On top of a toy's battery bay, two live metal tongues lie bare under an opening in the toy's roof. A hairpin dropped in there could short the cells, and no fuse guards that spot. Cover them for good.

Datum: midway between the tongues, y 0 at the contact's inner face, positive toward the bay's end. The tongues are centred at x ±7.4, 3.2 wide, run from y 0 to 2.2, and stand 0.32 mm above the flat ABS roof. The roof ends at y 1.3, so the tongues overhang it. A fin stands on the roof at y −3.0. The cover sees no load apart from shaking and falls. There are two such places in each toy, 200,000 covers a year.

Nobody needs to reach the tongues again, so the cover is cemented on. ABS bonds well to the ABS roof, and a tiny moulded cap costs next to nothing.

One cap spans both tongues: 20.6 × 5.7 mm and 1.6 high over the roof, 5.6 with its skirt, with a recess 18.4 × 2.7 and 0.5 deep. That leaves 0.2 mm beside the tongues and 0.18 above them. Its roof is 1.1 mm thick, rim and skirt 1.05.

The roof's edge sets the rim. Toward the bay's end the rim hangs past the edge at y 1.3 and has nothing to stick to. The opposite rim is therefore 1.9 mm wide and, with parts of the two ends, carries the cement. It stops at y −2.2, 0.8 mm short of the fin. The mould parts at the rim, steps down to the skirt's foot and is gated at one end. All upright faces have 0.6° of draft.

A cap with a flat rim would not shut the tongues in. Between the roof's edge at y 1.3 and the rim at y 2.4 its recess is open below, a gap of 1.1 × 18.4 mm, and the last 0.9 mm of each tongue lies bare over it, where a thin hairpin can still touch. So the rim toward the bay's end hangs 4 mm down the bay's wall as a skirt, and two ribs wall off the space between the tongues. Under each tongue a shaft of 3.7 × 1.1 mm stays open, because the cap goes on from above, past the tips. The toy's floor lies 16.2 mm under the tongues, so a straight pin can slant up a shaft to the metal only if it is shorter than 16.2 × √(1 + (3.9 / 4)²) = 23 mm, where 3.9 is the shaft's diagonal. Even small hairpins are over 30 mm long, and a shorter scrap finds nothing else live there.

The part in OpenSCAD (millimetres):

```openscad
// Contact cover. Cemented over the two tongues, which no fuse guards. Here y points up, with the bay's roof at y = 8.5, and z is the brief's y.

$fn = 96;
eps = 0.01;

WALL = 1.0;  // chassis and trim
UNIT_WALL = 1.1;  // neck, head, drive and flat covers
CELL_PITCH = 14.8;
CELL_Z = 22.7;
BAY_TOP = 30.2;
CONTACT_T = 0.3;
TONGUE_W = 3.2;
BRIDGE_REACH = 1.6;
RIB_DRAFT = 0.6;
SKIRT_H = 4;  // how far the rim hangs down the bay's wall

roof = BAY_TOP + WALL - CELL_Z;
half = (CELL_PITCH + TONGUE_W) / 2 + 0.2;
foot = roof - SKIRT_H;
rib_x = (CELL_PITCH - TONGUE_W) / 2 - 0.2;

// A rectangle drawn from start to end, narrowing by the draft
module block(u0, u1, v0, v1, start, end) {
    size = [abs(u1 - u0), abs(v1 - v0)];
    h = abs(end - start);
    inset = h * tan(RIB_DRAFT);
    translate([(u0 + u1) / 2, (v0 + v1) / 2, start])
        mirror([0, 0, end < start ? 1 : 0])
            linear_extrude(height = h, scale = [1 - 2 * inset / size[0], 1 - 2 * inset / size[1]])
                square(size, center = true);
}

// The rounded outline around the tongues, narrowing by the draft from start up to end
module plan(grow, start, end, back = 0) {
    radius = 0.2 + grow;
    h = end - start;
    hull()
        for (u = [-half + 0.2, half - 0.2], v = [-0.1 - back, 2 * CONTACT_T + BRIDGE_REACH])
            translate([u, v, start])
                cylinder(h = h, r1 = radius, r2 = radius - h * tan(RIB_DRAFT));
}

module cover() {
    difference() {
        // The skirt keeps hairpins from the tongues' tips, which overhang the bay's roof
        plan(UNIT_WALL, foot, roof + 0.5 + UNIT_WALL, back = 0.8);
        block(-12, 12, -4, 1.5, foot - eps, roof);  // room for the bay's roof and wall
        plan(0.05, foot - eps, roof + 0.5);  // the draft takes the 0.05 back
    }
    // Two ribs wall off the space between the tongues, so that no pin slants up to them
    for (side = [1, -1])
        block(side * (rib_x - WALL), side * rib_x, 1.5, 2 * CONTACT_T + BRIDGE_REACH + 0.5, roof + 0.6, foot);
}

// Heights run along y
rotate([90, 0, 0]) mirror([0, 0, 1]) cover();
```
